Background: an 11 bar air receiver must be looked into near both ends. Each opening needs a threaded surround, welded into the cylindrical wall and closed by a standard plug.

- Wall: 440 mm outside diameter, 3 mm thick, with a 74 mm hole.
- Plug: G2 parallel thread, 20 mm long, with a 68 mm collar on a sealing ring of 60 x 68 x 2.5 mm. It is tightened to about 200 N m.
- Clear opening with the plug out: 50 mm or more.
- The weld is made from outside and must join the full wall thickness all round.
- The surround has to make up for the metal that the hole removes.
- It may stand 25 mm proud of the wall.
- Test pressure: 16.5 bar. Quantity: 6,000 a year.

The curved wall decides the shape. Across a 74 mm hole it falls away by about 3 mm at the sides, so its inner surface there is about 6 mm below the top of the curve. The 73 mm spigot is therefore 8 mm long and passes the wall all round, giving the weld metal to join everywhere. The 75 mm shoulder overlaps the hole by only 0.5 mm; it just sets the depth.

The body stands 20 mm out. Its wall is 7.7 mm thick outside the thread, which replaces the metal cut from the shell. The flat end is 74.4 mm across and carries the ring out to its 68 mm edge. The G2 thread runs through all 28 mm, of which the plug uses 17.5 mm, and leaves about 57 mm clear.

It is turned from thick, hot-finished seamless tube in P235GH, a pressure vessel steel, since it holds the pressure as the shell does. Solid bar would lose more than half its section as chips.

The part in build123d (millimetres):

```python
"""Inspection socket."""

from build123d import *

G2 = (59.614, 2.309)
INSPECTION_SOCKET = dict(thread=G2, face=75, hole=74, neck=73, out=20, spigot=8)
EDGE_BREAK = 0.3
MOUTH_CHAMFER = 0.4
STANDING = (Align.CENTER, Align.CENTER, Align.MIN)
HANGING = (Align.CENTER, Align.CENTER, Align.MAX)
size = INSPECTION_SOCKET

bore = size["thread"][0] / 2
with BuildPart() as socket:
    Cylinder(size["face"] / 2, size["out"], align=STANDING)
    chamfer(socket.edges().sort_by(Axis.Z)[-1], EDGE_BREAK)
    Cylinder(size["neck"] / 2, size["spigot"], align=HANGING)
    with Locations((0, 0, size["out"])):
        CounterSinkHole(bore, bore + MOUTH_CHAMFER, counter_sink_angle=90)

result = socket.part
```
